- Arm-side half of a pull-off coupling on a drone's rotor arm. Datum: the joint face, z outward.
- Enters it: a spigot of Ø37.05 to z = 12, then Ø35.85 from z = 14, ending at 42. Wanted play: 0.15 mm before coating.
- The spigot's O-ring at z = 18 to 20 is Ø36.6 when free. It needs 0.3 mm of squeeze all round and must not rub on any edge.
- A Ø4 key pin at z = 9 stands out to radius 20.5.
- A captive nut reaches from z = -10 to 22 when tight. Its M45 × 1.5 thread starts at z = 11.5; ahead of that its bore round the socket is Ø42.6 at the narrowest.
- Arm tube: bore 38.4, end face at z = 22, bonded.
- Connector insert: Ø35.8 from z = 42.5 to 53.5, then Ø31.8 to 61.5. Two M3 side screws at z = 57, opposite each other and at 90° to the key, hold tube and insert.
- Load: 65 N upward, 366 mm out.
- Joined and parted daily, in grit and rain; 600 a year.

Almost every surface is round and shares one axis, so the socket is turned from 6061-T6, with the key slot and screw holes milled. It is anodised because the bore wears every day.

The bore is 36 mm, giving the spigot its 0.15 mm of play and the O-ring its squeeze. The first 13 mm open to 37.2, so the ring passes the key slot without touching it; a 3 mm cone then compresses it. The slot is 4.2 mm wide and ends at z = 12, short of the thread.

The thread runs from z = 14.5 to 22: five turns. Ahead of it a 41.2 mm pilot slips inside the nut.

Behind the thread a 38.1 mm shank leaves 0.15 mm of glue in the tube, and its wall is only 1.05 mm. At z = 22 the moment is 65 × 344 = 22 N m, which on 1,100 mm³ gives 20 MPa.

The bore narrows to 32 mm at z = 53.5. That shoulder stops the insert, and the thicker band holds the M3 threads.

The model, in CadQuery:

```python
"""Socket."""

import cadquery as cq

BOND = 0.1  # the shank is three of these under the tube's bore, which leaves 0.15 of glue a side
LEAD_IN = 0.5
TUBE_D, TUBE_WALL = 40, 0.8
TUBE_ID = TUBE_D - 2 * TUBE_WALL
COLLAR_R = 464
COLLAR_L = 32
COLLAR_LIP = 3
THREAD_D = 45
THREAD_L = 7.5
OUTER_SCREW_R = 531
BAND_BORE, BAND_W = 32, 7  # a thick band takes the side screws, whose tips lock the insert
FLANGE_T = 7
CORNER = 0.3
SHANK_D = TUBE_ID - 3 * BOND
JOINT_R = COLLAR_R + COLLAR_LIP + FLANGE_T
OUTER_SCREW_AT = OUTER_SCREW_R - JOINT_R
SOCKET_BORE, SOCKET_L, PILOT_D = 36, 61.5, 41.2
MOUTH_D, MOUTH_L, MOUTH_CONE = 37.2, 13, 3  # the seal passes the key slot untouched, and is squeezed in the cone
SOCKET_HEAD = COLLAR_R + COLLAR_L - JOINT_R
KEY_SLOT = 4.2
KEY_SLOT_L = 12
RECEPTACLE_SEAT = OUTER_SCREW_AT - BAND_W / 2


def turned(*outline):
    """The half section of a round piece, from its (diameter, z) corners."""
    return cq.Workplane("XZ").polyline([(d / 2, z) for d, z in outline]).close()


start = SOCKET_HEAD - THREAD_L
socket = turned(
    (MOUTH_D + 2 * LEAD_IN, 0), (PILOT_D - 2 * CORNER, 0), (PILOT_D, CORNER), (PILOT_D, start),
    (THREAD_D - 2, start), (THREAD_D, start + 1), (THREAD_D, SOCKET_HEAD - 1),
    (THREAD_D - 2, SOCKET_HEAD), (SHANK_D, SOCKET_HEAD), (SHANK_D, SOCKET_L - LEAD_IN), (SHANK_D - 2 * LEAD_IN, SOCKET_L),
    (BAND_BORE + 2 * LEAD_IN, SOCKET_L), (BAND_BORE, SOCKET_L - LEAD_IN), (BAND_BORE, RECEPTACLE_SEAT), (SOCKET_BORE, RECEPTACLE_SEAT),
    (SOCKET_BORE, MOUTH_L + MOUTH_CONE), (MOUTH_D, MOUTH_L), (MOUTH_D, 1),
).revolve(360, (0, 0, 0), (0, 1, 0))

screw_holes = cq.Workplane("XZ", origin=(0, 0, OUTER_SCREW_AT)).circle(1.5).extrude(TUBE_D, both=True)
key_slot = cq.Workplane("YZ").slot2D(2 * KEY_SLOT_L, KEY_SLOT, 90).extrude(-TUBE_D)

result = socket.cut(screw_holes).cut(key_slot)
```
